Two nested sheet-metal arms of a pair of kitchen tongs turn on this axle, which passes through four 4.1 mm holes in line and through a loose tube of 4.2 mm bore between them. The arms measure 24.2 mm over their outer faces and must swing freely for life, without being clamped, while a hard squeeze loads the axle with 46 N from each arm. Hands and cloths rub over both ends, it is washed in dishwashers, and 200,000 are fitted a year.

Strength hardly matters here: 46 N shared by two cheeks is 23 N on 12.6 mm² of shank, under 2 MPa. Play decides the size, so the shank is 4 mm and runs with 0.1 mm in the holes.

At this volume I cold-head it from 304 wire, soft enough to form twice. The front gets a low dome, 6.2 mm across and 1.6 mm high, with nothing for a cloth to catch on.

The other end is hollow, 2.8 mm inside, which leaves a wall of 0.6 mm. Rolling that thin wall outward to 6 mm takes far less force than upsetting a solid end, and so is less likely to swell the shank in its holes. The length between the two heads is set to 24.4 mm, 0.2 mm more than the arms, so they stay free.

CAD program (CadQuery, mm):

```python
"""Rivet. As set; with a tail, as headed: its hollow end then stands straight."""

import math

import cadquery as cq

SHEET = 0.9
SHANK_W = 22
CHEEK_PLAY = 0.2
OUTER_W = SHANK_W + 2 * (SHEET + CHEEK_PLAY)  # the outer arm widens at the hinge to take the inner one
RIVET_D, RIVET_HEAD_D, RIVET_HEAD_H, RIVET_RIM = 4, 6.2, 1.6, 0.4
RIVET_GRIP = OUTER_W + CHEEK_PLAY  # set to a height that leaves the cheeks free
HOLLOW_D, HOLLOW_DEPTH, CLINCH_D, CLINCH_H, CLINCH_R, LEAD_IN = 2.8, 0.8, 6, 0.8, 0.6, 0.3
tail = 0

seat = RIVET_GRIP / 2
top = seat + RIVET_HEAD_H
dome_h = RIVET_HEAD_H - RIVET_RIM
dome_r = ((RIVET_HEAD_D / 2) ** 2 + dome_h**2) / (2 * dome_h)
dome_x = RIVET_HEAD_D / 4

shank = (
    cq.Workplane("XZ")
    .polyline([
        (0, HOLLOW_DEPTH - seat), (HOLLOW_D / 2, -seat),
        (RIVET_D / 2, -seat), (RIVET_D / 2, seat),
        (RIVET_HEAD_D / 2, seat), (RIVET_HEAD_D / 2, seat + RIVET_RIM),
    ])
    .threePointArc((dome_x, top - dome_r + math.sqrt(dome_r**2 - dome_x**2)), (0, top))
    .close()
    .revolve(360, (0, 0, 0), (0, 1, 0))
)

# Hollow end, rolled over
end = (
    cq.Workplane("XY", origin=(0, 0, -seat))
    .circle((RIVET_D if tail else CLINCH_D) / 2)
    .circle(HOLLOW_D / 2)
    .extrude(-(tail or CLINCH_H))
)
if tail:
    end = end.faces("<Z").edges(cq.selectors.RadiusNthSelector(-1)).chamfer(LEAD_IN)
else:
    end = end.faces("<Z").edges().fillet(CLINCH_R)

result = shank.union(end)
```
